A sprung plunger that presses parts out of a gripper needs a slim housing hanging from a block on the tool axis. The block's top face is the datum: its hole is 6.00 mm across and 8.5 mm deep, with an 8 mm recess, 1.5 mm deep, at the top. The plunger has a 2.45 mm shaft whose tip stands at 43.5 mm when out, a 3.1 mm collar that must stop at 27 mm, and a 3 mm spring above it, backed by an M4 x 4 set screw flush with the datum; parts may rise to 36.8 mm, moving fingers come within 10 mm of the axis, a 100 N knock can strike the tip from the side, and 300 a year are needed in wet surroundings.

The knock decides this one. At the block's lower face it makes 100 x 35 = 3,500 N·mm. With 5.5 mm outside and a 3.3 mm bore the section modulus is 14.2 mm³, so the stress is 246 MPa. I turn it from stainless 420 bar bought tempered, with a yield of about 600 MPa.

The 3.3 mm bore is also the M4 tap drill, so one drilling serves the set screw, spring and collar. It stops at 27 mm as the collar's shoulder. From there a 2.5 mm bore guides the shaft for the last 6 mm. The sleeve ends at 33 mm, 3.8 mm short of the part.

The seat is 6.03 mm for a press fit, with a 1 mm taper to start it. A 7.5 mm flange fixes its depth in the recess.

The model, in FreeCAD:

```python
"""Pin sleeve."""

import FreeCAD as App
import Part
from FreeCAD import Vector

PITCH = {2.5: 0.45, 3: 0.5, 4: 0.7, 5: 0.8, 6: 1, 12: 1.75}  # ISO metric coarse
LEAD = 0.3  # lead-in of bores and spigots
BRIDGE_H = 8.5
PIN_D = 5.5
PIN_L = 33
PLUNGER_BORE = 2.5
PIN_SEAT_D = 6
PIN_PRESS = 0.03
PIN_FLANGE_D = 7.5
PIN_FLANGE_T = 1.5
PIN_M = 4
PIN_THREAD = 5.5
PIN_ROOM_DEPTH = 27


def core(m):
    """Tap drill of a metric thread."""
    return round(m - PITCH[m], 2)


def sink(shape, d, depth):
    """A hole down from the origin."""
    return shape.cut(Part.makeCylinder(d / 2, depth, Vector(0, 0, -depth)))


def turned(profile):
    """The half section of a round piece from (diameter, z) pairs."""
    points = [Vector(d / 2, 0, z) for d, z in profile]
    return Part.Face(Part.makePolygon(points + points[:1]))


def solid_of(profile):
    """A profile closed along the axis."""
    return turned([(0, profile[0][1]), *profile, (0, profile[-1][1])])


def pin_sleeve_profile():
    seat = PIN_SEAT_D + PIN_PRESS
    return [(PIN_D - 2 * LEAD, -PIN_L), (PIN_D, LEAD - PIN_L), (PIN_D, -BRIDGE_H), (seat, 1 - BRIDGE_H),
            (seat, -PIN_FLANGE_T), (PIN_FLANGE_D, -PIN_FLANGE_T), (PIN_FLANGE_D, 0)]


sleeve = solid_of(pin_sleeve_profile()).revolve(Vector(0, 0, 0), Vector(0, 0, 1), 360)
sleeve = sink(sleeve, PIN_M, PIN_THREAD)
sleeve = sink(sleeve, core(PIN_M), PIN_ROOM_DEPTH)
sleeve = sink(sleeve, PLUNGER_BORE, PIN_L)

result = sleeve.removeSplitter()
Part.show(result)
```
